In a robot vacuum cleaner the brush roller is turned from one end, and the user pulls it out to clear hair. This part joins the roller's hollow core to the driving pulley. The core is 17 mm across; its end has a socket 13.8 mm in diameter with two flats 11.8 mm apart, 5.7 mm deep. The pulley's mouth lies 8.5 mm beyond the core's end face and holds a square socket, 5.24 mm wide and flared over its first 0.8 mm. To come out, the roller can slide at most 5.7 mm away from the pulley. It passes 0.045 N m, and 0.13 N m when a rug jams it, at about 1,130 rpm. Output is 50,000 cleaners a year.

The slide of 5.7 mm limits how far the drive may reach into the pulley. The square is 5 mm wide and enters by 5.2 mm. After the flare and its own 0.3 mm chamfer, about 4 mm of it bears.

At a jam the faces see roughly 3 × 130 / (4 × 5²) = 4 MPa, and torsion in the square is about 5 MPa. Acetal carries both, slides in easily and hardly swells with damp.

The other end is a plug 5.5 mm long with two flats, 0.08 mm larger than its socket. It presses in, and the flats rather than friction pass the torque. A 15.4 mm flange stops it on the core's end, and an 8.4 mm neck bridges the gap to the pulley.

The part is injection moulded and parted at the flange. A stepped hole from the plug's end keeps its walls even, so that it does not sink.

The model, in build123d:

```python
"""Roller drive cap."""

from build123d import *

DRAFT = 1
FINE_DRAFT = 0.6
ROLLER_X = 4
CORE_R = 8.5
CORE_HALF = 74
CAP_DEPTH = 5.5
CHAMBER_X = (-78.2, 82)
SQUARE = 5
SQUARE_L, SQUARE_CHAMFER = 5.5, 0.3  # the roller slides toward its idle end to come out of the socket


def outline(*corners):
    """A polygon; a third number rounds that corner."""
    with BuildSketch() as sketch:
        Polygon(*[c[:2] for c in corners], align=None)
        for x, y, radius in (c for c in corners if len(c) > 2):
            fillet(sketch.vertices().sort_by_distance((x, y, 0))[0], radius)
    return sketch.sketch


def rect(x0, x1, y0, y1, radius=0, grow=0):
    with BuildSketch() as sketch:
        with Locations(((x0 + x1) / 2, (y0 + y1) / 2)):
            size = abs(x1 - x0) + 2 * grow, abs(y1 - y0) + 2 * grow
            RectangleRounded(*size, radius + grow) if radius else Rectangle(*size)
    return sketch.sketch


def discs(d, *centres):
    with BuildSketch() as sketch:
        with Locations(*[c[:2] for c in centres or [(0, 0)]]):
            Circle(d / 2)
    return sketch.sketch


def prism(shapes, z0, z1, slope=DRAFT):
    """Sketches that lie at z0 and narrow by their draft on the way to z1."""
    solids = []
    for face in (f for shape in (shapes if isinstance(shapes, list) else [shapes]) for f in shape.faces()):
        solid = Solid.extrude(Pos(0, 0, z0) * face, (0, 0, z1 - z0))
        walls = [f for f in solid.faces() if abs(f.normal_at().Z) < 0.5]
        solids.append(solid.draft(walls, Plane((0, 0, z0), z_dir=(0, 0, z1 - z0)), slope) if slope else solid)
    return solids


def spun(profile, centres=((0, 0),), arc=360):
    """A profile of (r, z) turned about upright axes; an arc is centred on -y."""
    solid = Solid.revolve((Plane.XZ * outline(*profile)).face(), arc, Axis.Z).rotate(Axis.Z, -90 - arc / 2)
    return [Pos(*c[:2]) * solid for c in centres]


def pad(shapes, z0, z1, slope=DRAFT):
    add(prism(shapes, z0, z1, slope))


def remove(solids):
    add(solids, mode=Mode.SUBTRACT)


def keyed(d, grow=0):
    """The core's bore, with two flats."""
    return discs(d + 2 * grow) & rect(-d, d, 1 - d / 2 - grow, d / 2 - 1 + grow)


def cap_plug():
    pad(keyed(2 * CORE_R - 3.2, 0.04), 0, -CAP_DEPTH, FINE_DRAFT)
    pad(discs(15.4), 0, 2.9, 0)


neck = ROLLER_X - CORE_HALF - CHAMBER_X[0]
tip = neck + SQUARE_L
with BuildPart() as cap:
    cap_plug()
    pad(discs(8.4), 2.9, neck, 2)
    pad(rect(-SQUARE / 2, SQUARE / 2, -SQUARE / 2, SQUARE / 2, 0.5), neck, tip)
    chamfer(cap.edges().group_by(Axis.Z)[-1], SQUARE_CHAMFER)  # lead-in
    remove(spun([(0, -CAP_DEPTH), (4.4, -CAP_DEPTH), (4.2, 1), (2.3, 1), (2.2, neck - 1.8), (1, neck - 1.8), (0.9, tip - 1.5), (0, tip - 1.5)]))

result = cap.part
```
